This piece joins the rear left arm's hinge to the frame rail of a spraying drone, carries up to 246 N of rotor lift acting 509 mm out from the rail and 427 mm aft, and lets the arm's cables and hose through; 300 are needed a year, for work in rain and spray. From the point where the arm's axis meets the rail's outer face, the rail offers M6 screws 20 mm forward and 28 mm aft, each 26 mm above and below, 4 mm holes for locating pins 8 mm forward and 26 down and 16 mm aft and 26 up, and a 24 mm cable hole at the point itself. The arm's axis runs level, 40 degrees aft of square to the rail, and the hinge's flat back, 68 x 62 mm, sits square to it 53.5 mm out, with four M5 screws and two 4 mm pins on a 27 mm radius, the pins at top and bottom, all rolled 9 degrees anticlockwise seen from outboard, round a 40 mm cable bore.

Two flat faces at 40 degrees with a cable path between them make a hollow wedge. I mill it from a block of 6061, 68 mm wide and 64 mm high, and drill both joint faces in a jig.

Lift gives 246 x 509 mm = 125 N m. The screw rows are 52 mm apart, so each upper or lower pair takes 2.4 kN, or 1.2 kN a screw. Acting 427 mm aft, the same lift also twists the joint in the plane of the rail's face, with 246 x 427 mm = 105 N m. The four screws stand 35 mm from their common middle, so that adds about 0.7 kN sideways at each, which falls on their grip, backed by the pins. Both joint walls are 8 mm thick for the threads and reamed pin holes. Each face has one hole counterbored 6.2 mm for the collar of a diamond pin, which lets the pin spacing stray a little.

The pocket opens downward, so water drains and the leads can be reached. The roof and the long side wall are 2.5 mm, the short side 8 mm. Pocket corners of 8.5 mm let a 16 mm cutter reach the full 61.5 mm. A 57 x 38 mm window toward the rail gives cables and hose room to turn.

The model, in CadQuery:

```python
"""Rear left node."""

import math
import cadquery as cq

BOTH = (1, -1)
PITCH = {5: 0.8}
DOWEL_D = 4


def sin(degrees):
    return math.sin(math.radians(degrees))


def cos(degrees):
    return math.cos(math.radians(degrees))


def ring(radius, count, start=0):
    return [(radius * cos(start + 360 * k / count), radius * sin(start + 360 * k / count)) for k in range(count)]


MOTOR_X = 666
ARM_ANGLE, ARM_LENGTH = 40, 595  # from the cross axis; hinge face to rotor axis
HINGE_ROLL = 9
RAIL_X = 157
CROSS_H = 62
CROSS_BULB = 10
CROSS_BOLT_Z = (CROSS_H - CROSS_BULB) / 2
BASE_T = 16
BASE_BOLT_R = 27
HARNESS_BORE = 40
NODE_W, NODE_H, NODE_WALL, NODE_SKIN = 68, 64, 8, 2.5
NODE_REACH = (MOTOR_X - RAIL_X) / cos(ARM_ANGLE) - ARM_LENGTH - BASE_T
NODE_BOLTS = [(y, z * CROSS_BOLT_Z) for y in (-20, 28) for z in BOTH]  # along the rail, away from the middle
NODE_DOWELS, NODE_WINDOW, NODE_WINDOW_DEPTH = [(-8, -CROSS_BOLT_Z), (16, CROSS_BOLT_Z)], (-22, 35, 19), 11
BASE_DOWELS = ring(BASE_BOLT_R, 2, 90)
DIAMOND_COLLAR, DIAMOND_COLLAR_T = 6, 1  # the mating face traps its collar in a counterbore


def wedge(foot, face, near, far):
    points = [((foot - across * sin(ARM_ANGLE)) / cos(ARM_ANGLE) if at_foot else face, across) for at_foot, across in ((1, near), (0, near), (0, far), (1, far))]
    return [(a * cos(ARM_ANGLE) + b * sin(ARM_ANGLE), a * sin(ARM_ANGLE) - b * cos(ARM_ANGLE)) for a, b in points]


body = (
    cq.Workplane("XY", origin=(0, 0, -NODE_H / 2))
    .polyline(wedge(0, NODE_REACH, NODE_W / 2, -NODE_W / 2))
    .close()
    .extrude(NODE_H)
)
cavity = (
    cq.Workplane("XY", origin=(0, 0, -NODE_H / 2))
    .polyline(wedge(NODE_WALL, NODE_REACH - NODE_WALL, NODE_W / 2 - NODE_SKIN, -26))
    .close()
    .extrude(NODE_H - NODE_SKIN)
    .edges("|Z")
    .fillet(8.5)
)
near, far, high = NODE_WINDOW
window = (
    cq.Workplane("YZ")
    .center((near + far) / 2, 0)
    .rect(far - near, 2 * high)
    .extrude(NODE_WINDOW_DEPTH)
    .edges("|X")
    .fillet(6.5)
)
body = body.cut(cavity).cut(window)

# counterbore with a drill point, cutting along +z
collar_d = DIAMOND_COLLAR + 0.2
counterbore = (
    cq.Workplane("XZ")
    .polyline([(0, 0), (collar_d / 2, 0), (collar_d / 2, DIAMOND_COLLAR_T), (0, DIAMOND_COLLAR_T + 0.3 * collar_d)])
    .close()
    .revolve(360, (0, 0), (0, 1))
)

# arm face, turned with the hinge
arm_face = cq.Workplane(
    cq.Plane(
        origin=(NODE_REACH * cos(ARM_ANGLE), NODE_REACH * sin(ARM_ANGLE), 0),
        xDir=(-sin(ARM_ANGLE), cos(ARM_ANGLE), 0),
        normal=(cos(ARM_ANGLE), sin(ARM_ANGLE), 0),
    )
).transformed(rotate=(0, 0, HINGE_ROLL + 180))
base_bolts = ring(BASE_BOLT_R, 4, 45)
inward = counterbore.rotate((0, 0, 0), (1, 0, 0), 180).val()
body = (
    body.copyWorkplane(arm_face)
    .pushPoints([(0, 0)])
    .circle(HARNESS_BORE / 2)
    .cutBlind(-12)
    .pushPoints(base_bolts)
    .circle(5 / 2)
    .cutBlind(-11)
    # a blind thread is drilled three pitches deeper
    .pushPoints(base_bolts)
    .circle((5 - PITCH[5]) / 2)
    .cutBlind(-(11 + 3 * PITCH[5]))
    .pushPoints(BASE_DOWELS)
    .circle(DOWEL_D / 2)
    .cutBlind(-(NODE_WALL + 1))
    .cut(arm_face.pushPoints(BASE_DOWELS[1:]).eachpoint(lambda loc: inward.moved(loc), True))
)

# rail face
rail_face = cq.Workplane("YZ")
body = (
    body.copyWorkplane(rail_face)
    .pushPoints(NODE_BOLTS)
    .circle(6 / 2)
    .cutBlind(12)
    .pushPoints(NODE_DOWELS)
    .circle(DOWEL_D / 2)
    .cutBlind(NODE_WALL + 1)
    .cut(rail_face.pushPoints(NODE_DOWELS[1:]).eachpoint(lambda loc: counterbore.val().moved(loc), True))
)

result = body
```
